This is the stub that carries one wheel of a mason's joint raker. Take the plane of the bore's mouth in the die-cast aluminium body as zero.

Inward, the body has a reamed 6 mm H7 bore with a 90 degree countersink, 8 mm across at zero. Metal surrounds the bore from 1 to 4.2 mm deep and again from 8.1 to 11.9 mm, with free space to 15 mm. Outward, a plastic bush with a bore of at least 6.2 mm turns on the stub. Its inner end must run against a stop at 2 mm, and its other end comes to 19 mm. A push-on washer for a plain 6 mm shaft goes on with its face at 19.3 mm, and its teeth must bite. Nothing may pass 23 mm.

The wheel puts 125 N on it, 14.3 mm out. The stub must not turn or work loose, in wet mortar and without adjustment at assembly. Yearly need: 40,000.

At 40,000 a year, cold heading from C10C wire makes the collar and the seat in one go, with hardly any waste. The steel stays soft enough for the washer's teeth, and 8 µm of zinc protects it.

The seat is 13 mm long, so it passes through both places where the body has metal. It has ten flats, 5.8 mm apart, and the ridges between them measure 6.08 mm. Only the ridges bite into the 6 mm bore, and the displaced metal has room beside them. A 1 mm taper leads the seat in.

A 45 degree cone under the 9 mm collar lands in the countersink, so the press stops at the right depth, with the collar's face at 2 mm. The plain 6 mm shaft runs on to 22 mm, past the washer's teeth, and its rounded end leads the washer on.

Bending is worst near the mouth of the bore: 125 N × 15.3 mm over 20 mm³ is 96 MPa, low for this steel.

The part in CadQuery (millimetres):

```python
"""Axle."""

import cadquery as cq

MOUTH_D = 8  # 90 degree countersink: it leads the axle in, and seats its collar all round on the drafted side
AXLE_D, AXLE_L, AXLE_END_R = 6, 20, 0.5  # takes a 6 mm push-on washer
COLLAR_D, COLLAR_T = 9, 2
SEAT_D, SEAT_AF, SEAT_FLATS, SEAT_L, LEAD_D, LEAD_L = 6.08, 5.8, 10, 13, 5.3, 1
CONE_FROM = (SEAT_D - MOUTH_D) / 2
AXLE_SECTION = [(0, -SEAT_L), (LEAD_D / 2, -SEAT_L), (SEAT_D / 2, LEAD_L - SEAT_L), (SEAT_D / 2, CONE_FROM), (COLLAR_D / 2, (COLLAR_D - MOUTH_D) / 2),
                (COLLAR_D / 2, COLLAR_T), (AXLE_D / 2, COLLAR_T), (AXLE_D / 2, COLLAR_T + AXLE_L), (0, COLLAR_T + AXLE_L)]

# A stub for each wheel, as the nail that rakes the joint crosses the axle line between them; each is pressed in until its collar's cone seats
axle = (
    cq.Workplane("XZ")
    .polyline(AXLE_SECTION)
    .close()
    .revolve(360, (0, 0, 0), (0, 1, 0))
    .faces(">Z")
    .edges()
    .fillet(AXLE_END_R)
)
flats = (
    cq.Workplane("XY", origin=(0, 0, -SEAT_L))
    .circle(COLLAR_D / 2)
    .polygon(SEAT_FLATS, SEAT_AF, circumscribed=True)
    .extrude(SEAT_L + CONE_FROM)
    .rotate((0, 0, 0), (0, 0, 1), 180 / SEAT_FLATS)
)

result = axle.cut(flats)
```
